A mixer's yoke tilts on two trunnions. This one also carries the handwheel. Datum: the axis of the handwheel's cross bolt; distances run toward the drum unless stated.

- Yoke: a 5 mm flat with a 35.1 mm hole, its outer face at 111 mm.
- Bush in the stand: from 106 to 63 mm. It bears on its first 14 mm, with a 40.3 mm bore. A 40 mm shaft circlip keeps the trunnion in, with 1.5 mm of float.
- Handwheel: a channel 31 mm wide inside, closed 33.5 mm beyond the datum. It rocks by 6 degrees on a 10 mm bolt.
- A spring of 17 mm diameter presses outward at right angles to trunnion and bolt, 20 mm beyond the datum, with 208 N. Its base lies 9 mm from the trunnion's axis.
- Loads: 775 N across, 90 Nm of tilting torque.
- Greased, outdoors. 20,000 a year.

All interfaces lie on one line, so this is a turned piece of S355 bar, welded to the yoke.

A 35 mm peg, 12 mm long, goes through the yoke's flat, and the 40 mm journal's shoulder sets the depth. The journal runs in the bush with 0.3 mm of play. Its circlip groove is 37.5 mm in diameter and starts 1.5 mm past the bush's end, which gives the float.

The nose steps down to 30 mm to fit inside the handwheel's channel. It ends 31 mm beyond the bolt, so the channel's back stays clear when the wheel rocks. A 10.2 mm cross hole takes the bolt, which also carries the torque.

The spring stands in an 18 mm pocket drilled from the side. Its floor is 9 mm from the axis, and 2 mm of steel remain toward the nose's end.

The part in CadQuery (millimetres):

```python
"""Tilt trunnion. Its nose takes the handwheel's cross bolt at z = 0, and the spring in a pocket toward +x.

z runs away from the drum, against the brief's distances.
"""

import cadquery as cq

UPRIGHT_X = 356
BOX_W = 40
OUTER_X = UPRIGHT_X + BOX_W / 2
BUSH_D = 55
SPIGOT_L = 3
TRUNNION_D = 40
TRUNNION_END = OUTER_X + 9
PEG_D = 35
END_FLOAT = 1.5
CLIP_40 = (37.5, 1.85, 1.75, 6, 4.4, 5.6, 2.5)
DRUM_X = 13
YOKE_WALL = 2.5
YOKE_OUT = 318
YOKE_IN = YOKE_OUT - 2 * YOKE_WALL
TRUNNION_START = YOKE_IN - 7
ROCK_X = 442
ROCK_HOLE = 10.2
NOSE_D = 30
NOSE_END = 31
SPRING_X = 20
SPRING_Z = 9
SPRING_POCKET = 18


def turned(*outline):
    """A round piece from its (radius, z) outline."""
    return cq.Workplane("XZ").polyline(outline).close().revolve(360, (0, 0, 0), (0, 1, 0))


def ring(outside, bore, length):
    return cq.Workplane("XY").circle(outside / 2).circle(bore / 2).extrude(length)


PEG_L = YOKE_OUT - TRUNNION_START
TILT_START, TILT_END, TILT_GROOVE = DRUM_X + TRUNNION_START - ROCK_X, TRUNNION_END + END_FLOAT - ROCK_X, OUTER_X + SPIGOT_L + END_FLOAT - ROCK_X
TILT_TRUNNION_OUT = [(PEG_D / 2, TILT_START), (PEG_D / 2, TILT_START + PEG_L), (TRUNNION_D / 2, TILT_START + PEG_L), (TRUNNION_D / 2, TILT_END - 1),
                     (TRUNNION_D / 2 - 1, TILT_END), (NOSE_D / 2, TILT_END), (NOSE_D / 2, NOSE_END)]

cross_hole = cq.Workplane("XZ").circle(ROCK_HOLE / 2).extrude(NOSE_D, both=True)
spring_pocket = cq.Workplane("YZ", origin=(SPRING_Z, 0, SPRING_X)).circle(SPRING_POCKET / 2).extrude(NOSE_D)

trunnion = (
    turned((0, TILT_START), *TILT_TRUNNION_OUT, (0, NOSE_END))
    .cut(ring(BUSH_D, *CLIP_40[:2]).translate((0, 0, TILT_GROOVE)))
    .cut(cross_hole)
    .cut(spring_pocket)
)

result = trunnion
```
